This plate lies on the side wall of a small tracked robot and locates one track's running gear. Measure from the point midway between the two wheel axles, x forward, z up, in mm.

- Motor carrier: 32 mm spigot at (98.96, 0), with four M3 screws at 21 mm radius, on the diagonals.
- Idler axle: 8 mm with two flats 6.4 mm apart, at (-98.96, 0). It slides 6 rearward and 2 forward and must not turn.
- M4 screws: (3, -22), (-37, 3), (43, 3), (-37, -24), (43, -24).
- M3 screws to the wall: x = -33 and 28, at z = -6 and 34.
- M3 screws for a tension block: (-86, ±7).

The track's inner face runs round both axles at 50.3 mm radius and may overlap the plate's edge. In a jam the carrier presses on its bore with 330 N. Indoor use; 40 a year.

Everything here is a hole in a flat sheet, so I laser-cut it from 3.04 mm 5052-H32 and powder coat it, with the carrier's bore and the idler's slot masked. The jam load gives only 330 / (32 × 3.04) = 3.4 MPa in the bore.

The outline is a slot shape of 46.5 mm radius about both axles. That leaves 3.8 mm to the track, and still 1.8 mm at the rear with the idler fully forward.

The carrier's hole is 32.3 mm. M4 screws get 4.5 mm and M3 screws 3.4 mm.

The idler's slot is 6.6 mm wide, so the axle's flats slide in it and cannot turn. Its end centres are 12 mm apart, although the travel is 8 mm. The flatted axle is still 8 mm long in the slot's direction, and its corners would jam in the round ends of a slot with centres only 8 mm apart.

The part in CadQuery (millimetres):

```python
"""Inner plate, drawn flat: x is forward and y is up. The origin is at floor level, 55 mm below the point midway between the axles."""

import math
import cadquery as cq

PLATE = 3.04
CLEAR = {2.5: 2.9, 3: 3.4, 4: 4.5, 6: 6.6}
MODULE = 3  # the track's pitch over pi
WHEEL_TEETH = 34
TRACK_TEETH = 76
TRACK_R = 55
WHEELBASE = (TRACK_TEETH - WHEEL_TEETH) / 2 * math.pi * MODULE
DRIVE_X, IDLER_X, AXLE_Z = WHEELBASE / 2, -WHEELBASE / 2, TRACK_R
ROLLER_Z = 33
SKID_SCREW_Z = 31
HULL_X = 3
PLATE_R = 46.5
PLATE_HOLES = [(x, z) for x in (-33, 28) for z in (49, 89)]
STANDOFF_Z = 58
STANDOFFS = [(HULL_X + x, STANDOFF_Z) for x in (-40, 40)]
SKID_HOLES = [(x, SKID_SCREW_Z) for x, _ in STANDOFFS]
TIE_HOLES = [*STANDOFFS, (HULL_X, ROLLER_Z)]
TAKE_UP, SLACKEN = 6, 2  # the idler's travel rearward and forward
SLOT_X, SLOT_TRAVEL = IDLER_X - (TAKE_UP - SLACKEN) / 2, TAKE_UP + SLACKEN
CARRIER_PCR = 21
SPIGOT_D = 32
FLATS_ROOM = 4
BLOCK_X = -86
BLOCK_SCREWS = 14


def ring_of(radius, count, start=0, about=(0, 0)):
    angles = [math.radians(start + 360 * k / count) for k in range(count)]
    return [(about[0] + radius * math.cos(a), about[1] + radius * math.sin(a)) for a in angles]


def side_holes():
    """Round holes (x, z, diameter) that the hull's side wall shares with the inner plate."""
    return [(DRIVE_X, AXLE_Z, SPIGOT_D + 0.3), *((x, z, CLEAR[4]) for x, z in TIE_HOLES + SKID_HOLES), *((x, z, CLEAR[3]) for x, z in BLOCK_HOLES)]


CARRIER_SCREWS = ring_of(CARRIER_PCR, 4, 45, (DRIVE_X, AXLE_Z))
BLOCK_HOLES = [(BLOCK_X, AXLE_Z + way * BLOCK_SCREWS / 2) for way in (-1, 1)]
holes = [*side_holes(), *((x, z, CLEAR[3]) for x, z in CARRIER_SCREWS)]
slot = SLOT_TRAVEL + FLATS_ROOM

plate = (
    cq.Workplane("XY")
    .pushPoints([(0, AXLE_Z)])
    .slot2D(WHEELBASE + 2 * PLATE_R, 2 * PLATE_R)
    .pushPoints([(SLOT_X, AXLE_Z)])
    .slot2D(slot + CLEAR[6], CLEAR[6])
    .pushPoints(PLATE_HOLES)
    .circle(CLEAR[3] / 2)
)
for x, z, d in holes:
    plate = plate.pushPoints([(x, z)]).circle(d / 2)

result = plate.extrude(PLATE)
```
